- Carries one motor of a quadcopter and its three leads, 2.5 mm thick each, which lie side by side on top.
- Datum: the aircraft's centre, with the arm along x. Aircraft axes u and v lie at −45° and +45° to it.
- Motor axis at x = 207.5 mm. Four M3 screws on a 19 mm circle, at 45° to the arm, come from below. A key must reach the shaft's end screw on the axis.
- The root lies between two flat plates that reach 53 mm from the centre along the arm. M3 screws pass at (u, v) = (35, 31), (25, 45.5) and (16.5, 45.5).
- Keep out of v < 22.5 (boards), of u < 20.8 up to v = 39.5 (capacitors), and of u < 10.5 beyond that (leads, air).
- Load: 30 N upward at the motor. Rough landings.
- The next arm round is a mirror image, and one stock item should serve both.
- 40,000 a year; low cost matters more than stiffness.

Everything the arm meets is flat, so I rout it from 7 mm phenolic laminate. Carbon would be stiffer, but cost comes first here. With no feature on either face, the same piece turned over makes the mirror-image arm.

The shank is 14 mm wide, enough for three leads side by side. It reaches that width about 122 mm from the motor axis, where 30 N gives 30 × 122 / (14 × 7²/6) ≈ 32 MPa, against roughly 100 MPa. It will flex about 10 mm, which is the price of the sheet.

Toward the root it flares to take in all three screws. The inner edge is stepped: it stays at u = 21.5 beside the capacitors, then reaches in to 11.5 to hold the third screw.

At the motor the outline swells into lobes, so that there is laminate round each 3.2 mm screw hole. An 8 mm hole on the axis lets the key through. The end runs to a point about 22 mm beyond the axis.

CAD program (CadQuery, mm):

```python
"""Arm. Along +x from the aircraft's centre. The left and right arm of a pair are one piece, turned over."""

import math
import cadquery as cq

WHEELBASE = 415
REACH = WHEELBASE / 2
ARM_T = 7
M3_CLEAR = 3.2
ARM_HALF = 7
ROOT_NEAR, ROOT_STEP, ROOT_FAR = 24, 41, 50
FLARE_X, SHANK_X = 34, 53  # an arm's flank runs straight between these, from its root to its shank
CAPACITOR_BAY, TUNNEL_HALF = 21.5, 11.5  # between the roots: room for the capacitors, and a tunnel for air in front and for the battery leads behind
NUT_SCREWS = [(35, 31), (25, 45.5)]
MID_POST = (16.5, 45.5)
MOTOR_PCD, SHAFT_RELIEF = 19, 8  # standard motor face: four M3 on a 19 circle


def rounded(corners):
    """The face inside corners given as (x, y, radius)."""
    outline = cq.Wire.makePolygon([cq.Vector(x, y, 0) for x, y, _ in corners], close=True)
    face = cq.Face.makeFromWires(outline)
    for x, y, radius in corners:
        corner = min(face.Vertices(), key=lambda v: (v.Center() - cq.Vector(x, y, 0)).Length)
        face = face.fillet2D(radius, [corner])
    return face


def turned(x, y, angle):
    """The point (x, y) turned about the origin."""
    c, s = math.cos(math.radians(angle)), math.sin(math.radians(angle))
    return x * c - y * s, x * s + y * c


MOTOR_HOLES = [turned(MOTOR_PCD / 2, 0, 45 + 90 * k) for k in range(4)]
ROOT_INSIDE = [(TUNNEL_HALF, ROOT_STEP, 2), (CAPACITOR_BAY, ROOT_STEP, 2.5), (CAPACITOR_BAY, ROOT_NEAR, 2), (37, ROOT_NEAR, 4)]
FLANK = [(FLARE_X, ROOT_FAR), (SHANK_X, SHANK_X + ARM_HALF * math.sqrt(2))]

tip = [(REACH - 36, ARM_HALF, 60), (REACH - 17, 9, 20), (REACH - 8, 13.8, 5), (REACH - 0.5, 9, 4), (REACH + 7.5, 13.4, 5)]
root = [(*FLANK[1], 40), (*FLANK[0], 12), (TUNNEL_HALF, ROOT_FAR, 2), *ROOT_INSIDE, (*FLANK[1][::-1], 80)]
corners = [(x, -y, r) for x, y, r in tip] + [(REACH + 22.5, 0, 1.5)] + tip[::-1] + [(*turned(x, y, -45), r) for x, y, r in root]
arm = cq.Workplane(obj=cq.Solid.extrudeLinear(rounded(corners), cq.Vector(0, 0, ARM_T)))

result = (
    arm.faces(">Z")
    .workplane(origin=(0, 0, ARM_T))
    .pushPoints([(REACH + x, y) for x, y in MOTOR_HOLES] + [turned(x, y, -45) for x, y in (*NUT_SCREWS, MID_POST)])
    .hole(M3_CLEAR)
    .pushPoints([(REACH, 0)])
    .hole(SHAFT_RELIEF)
)
```
